At the top of a robot's mast, two arm brackets and the neck come together. Design the piece that joins them to the mast, a 40 × 40 × 2 mm steel tube. The datum is the tube's axis at its upper end.

The brackets are 44 mm wide and lie left and right on your part. Each is located by two 5 mm dowels at x 15, y ±15, and held by M6 screws at x 29, y ±13 and at x 31, y 0 (mirrored for the other side). The neck's round flange, 84 mm across, lies on the brackets and shares the four screws at x ±29. The head's cables come up inside the tube and go on through a 13 mm bore on the axis.

When a guest leans on a corner of the screen, one bracket brings 218 N down at x 140 and 55 N m about x. Body shells with openings of 112 × 92 mm are lowered over the finished mast. 100 a year.

The tube is steel and thin, so the joint to it is a weld, and the part becomes a plate of S235, laser-cut and 8 mm thick.

The thickness serves the threads. The moment about x pulls on screws 26 mm apart with 55 N m / 26 mm = 2.1 kN. The load's reach of 98 mm beyond the plate's edge adds about 0.6 kN, which makes some 135 MPa in an M6. Eight millimetres of thread hold that easily.

At 84 × 60 mm with 12 mm corners, the plate covers all the screws and passes the 112 × 92 openings with 14 mm or more to spare on each side.

The tapped holes lie outside the tube, with their edges at least 6 mm from its wall, which leaves room for the weld. The dowel holes lie just inside the wall, clear of the weld. They are reamed, because they set where the arms point. A 22 mm hole in the middle passes the cables.

The part in CadQuery (millimetres):

```python
"""Mast head."""

import cadquery as cq

SIDES = (1, -1)  # the robot faces -y, so its left is +x


def pairs(*spots):
    return [(s * x, y) for x, y in spots for s in SIDES]


def fours(x, y):
    return pairs((x, y), (x, -y))


END_PLATE = 8
WAY_D = 22
TOP_SIZE = (84, 60, 12)
SHOULDER_SCREWS = fours(29, 13)
BRACKET_SCREWS = pairs((31, 0))
DOWEL = (5, 16)
SHOULDER_DOWELS = fours(15, 15)

CENTRE = [(0, 0)]

width, depth, corner_radius = TOP_SIZE

plate = (
    cq.Workplane("XY")
    .box(width, depth, END_PLATE, centered=(True, True, False))
    .edges("|Z")
    .fillet(corner_radius)
    .faces(">Z")
    .workplane(origin=(0, 0, END_PLATE))
    .pushPoints(CENTRE)
    .hole(WAY_D)
    .pushPoints(SHOULDER_SCREWS + BRACKET_SCREWS)
    .hole(6)
    .pushPoints(SHOULDER_DOWELS)
    .hole(DOWEL[0])
)

result = plate
```
